The piston drives a vacuum valve's stem with air at up to 8.3 bar in a 40 mm bore, over a stroke of exactly 18 mm set by the cylinder's floor and its lid, whose face is 32 mm from the floor. It is fixed to the end of a 12 mm rod that has an M5 thread and stands 3 mm above the floor in the shut position; the rod has its own bearings, so the piston need not guide it. Air enters through a 4 mm hole in the floor, 14 mm off the axis, and through a 3 mm hole in the side, 29 mm above the floor, and the bore is straight only for its first 25 mm; 400 pistons are needed a year, for use at up to 50 °C.

The length follows from the stops: 32 − 18 = 14 mm. I turn it from 6061.

A 24 mm boss on each face does the stopping. On the floor side it is 1 mm high and ends where the 4 mm air hole begins, so air spreads under the piston at once. On the lid side it is 4 mm high, which keeps the side hole open at the end of the stroke.

The land between is 9 mm long and 39.6 mm across, so it never touches the bore and leaves guiding to the rod. Its O-ring groove is 1.65 mm deep from the bore for a 2 mm cord, a squeeze of 17%. The groove ends 24.9 mm above the floor at full stroke, just inside the straight bore.

A socket 3 mm deep centres the piston on the rod. A small O-ring recess at its bottom stops air leaking along the M5 screw, whose head lies sunk in a 10 mm well.

The part in build123d (millimetres):

```python
"""Piston."""

from build123d import *

GROOVE_W = 2.7
STROKE = 18
CYL_L = 142
CYL_BORE = 40
FLOOR_AT = 100
LID_SPIGOT = 10
ROD_D = 12
BOSS_D, PISTON_STEP, PISTON_LAND, ROD_SOCKET, PISTON_WEB, PISTON_WELL = 24, 1, 9, 3, 5.5, 10
RUN_DEPTH = 1.65
PISTON_PLAY = 0.2
ROD_RING = 6
SMALL_CORD = 1.5
SMALL_DEPTH = 1.15
PISTON_L = CYL_L - LID_SPIGOT - FLOOR_AT - STROKE
CLEAR = {2: 2.4, 3: 3.4, 4: 4.5, 5: 5.5}


def piston_outline():
    r, root, boss, groove = CYL_BORE / 2 - PISTON_PLAY, CYL_BORE / 2 - RUN_DEPTH, BOSS_D / 2, PISTON_STEP + (PISTON_LAND - GROOVE_W) / 2
    seal, web = ROD_RING / 2 + SMALL_CORD, ROD_SOCKET + PISTON_WEB
    return [(ROD_D / 2, 0), (boss, 0), (boss, PISTON_STEP), (r, PISTON_STEP), (r, groove), (root, groove), (root, groove + GROOVE_W), (r, groove + GROOVE_W),
            (r, PISTON_STEP + PISTON_LAND), (boss, PISTON_STEP + PISTON_LAND), (boss, PISTON_L), (PISTON_WELL / 2, PISTON_L), (PISTON_WELL / 2, web), (CLEAR[5] / 2, web),
            (CLEAR[5] / 2, ROD_SOCKET + SMALL_DEPTH), (seal, ROD_SOCKET + SMALL_DEPTH), (seal, ROD_SOCKET), (ROD_D / 2, ROD_SOCKET)]


outline = piston_outline()

with BuildPart() as piece:
    with BuildSketch(Plane.XZ):
        Polygon(*outline, align=None)
    revolve(axis=Axis.Z)

result = piece.part
```
